This upright joins the lower and upper side rails at the front end of a small multicopter's welded frame. Measured up from the lower rail's axis, the upper rail's axis is at 243 mm. The lower rail is 25 mm in diameter and falls aft at 16.5°; the upper is 30 mm and rises aft at 7.3°; both spread outward aft at 8.3°. A 16 mm thick bar that carries a rotor arm is welded to the post with its middle at 215 mm. With that arm at full thrust and the opposite one idling, the bar pulls the post up with 1.6 kN, along a line 27 mm inboard of it. M4 screws at 35 and 190 mm hold a thin side skin. Cross tubes are later fitted round both ends. The frame works outdoors, and 60 posts are needed a year.

The pull is small, but its offset bends the post: 1,600 × 27 = 43 N m. I use 6061 tube, 25 mm across with a 3 mm wall, which welds readily to rails of the same family. The worst section is at the upper skin screw, whose hole cuts the most stressed sides. About 34 N m arrives there, on some 780 mm³, which is 43 MPa, plus up to 9 from the direct pull. Metal softened by welding still bears about 110.

The tube is sawn 6 mm short of each rail's axis, then a hole saw 0.4 mm larger than the rail cuts each end at the rail's own slope. At the lower rail, sawing short leaves blunt tips that do not burn away under the torch. The larger upper rail's notch takes the sawn end away and leaves edges of about 35°, so there the torch is kept on the rail. The 4.2 mm screw holes go through both walls and are drilled after welding, so they line up with the skin. A 3 mm hole between them, at 112 mm, lets the closed tube breathe, but it is too high to drain it: with that hole alone, rain that creeps in at the screws would stand in the foot, up to the lower screw at 35 mm. So a second 3 mm hole goes through the aft wall only, which the offset pull bends least, 18 mm above the lower rail's axis and just clear of the weld. Some 1.3 ml still stays below it, with room above to freeze.

The model, in CadQuery:

```python
"""Nose post, lying along x: x = 0 is the lower rail's axis, +x is up, +y outboard and +z aft on the left post."""

import math
import cadquery as cq

RAIL_D, TUBE_D, WALL, VENT_D = 30, 25, 3, 3
NOTCH_PLAY = 0.4  # the hole saw is this much larger than the tube that a notch fits
NOTCH_TIP = 6  # a tube is sawn this much short, so that a notch for a tube of its own diameter has blunt tips
POST_DRAIN_AT = 18  # above the lower rail's axis, just clear of the weld
BODY_X, NOSE_X, END_Y = 345, 250, 1170
FRONT_BEND_Y = -520
NOSE_TOP_Z, TAIL_TOP_Z = 708, 1006
NOSE_LOW_Z, BELLY_Z = 465, 272
SKIN_HOLE_D = 4.2
TAPER = (BODY_X - NOSE_X) / (END_Y + FRONT_BEND_Y)
SKIN_BOLTS = (35, 190)
VENT_AT = 112  # a tube that is welded shut breathes in the middle of its longest plain stretch
NOTCH_REACH = 100

length = NOSE_TOP_Z - NOSE_LOW_Z
run = math.hypot(1, TAPER)  # along a rail in plan, per mm of y
low_slope = (BELLY_Z - NOSE_LOW_Z) / (END_Y + FRONT_BEND_Y)
top_slope = (TAIL_TOP_Z - NOSE_TOP_Z) / (2 * END_Y)


def notch(x, slope, d):
    """The hole saw's cut for a rail that crosses the post's axis at x."""
    plane = cq.Plane(origin=(x, 0, 0), xDir=(0, 1, 0), normal=(slope, 0, run))
    return cq.Workplane(plane).circle((d + NOTCH_PLAY) / 2).extrude(NOTCH_REACH, both=True)


tube = (
    cq.Workplane("YZ")
    .workplane(offset=NOTCH_TIP)
    .circle(TUBE_D / 2)
    .circle(TUBE_D / 2 - WALL)
    .extrude(length - 2 * NOTCH_TIP)
    .cut(notch(0, low_slope, TUBE_D))
    .cut(notch(length, top_slope, RAIL_D))
)

vent = cq.Workplane("XZ").center(VENT_AT, 0).circle(VENT_D / 2).extrude(TUBE_D, both=True)
skin_holes = (
    cq.Workplane("XZ")
    .pushPoints([(x, 0) for x in SKIN_BOLTS])
    .circle(SKIN_HOLE_D / 2)
    .extrude(TUBE_D, both=True)
)
# the drain passes the aft wall only
drain = cq.Workplane("XY").center(POST_DRAIN_AT, 0).circle(VENT_D / 2).extrude(TUBE_D)

result = tube.cut(vent).cut(skin_holes).cut(drain)
```
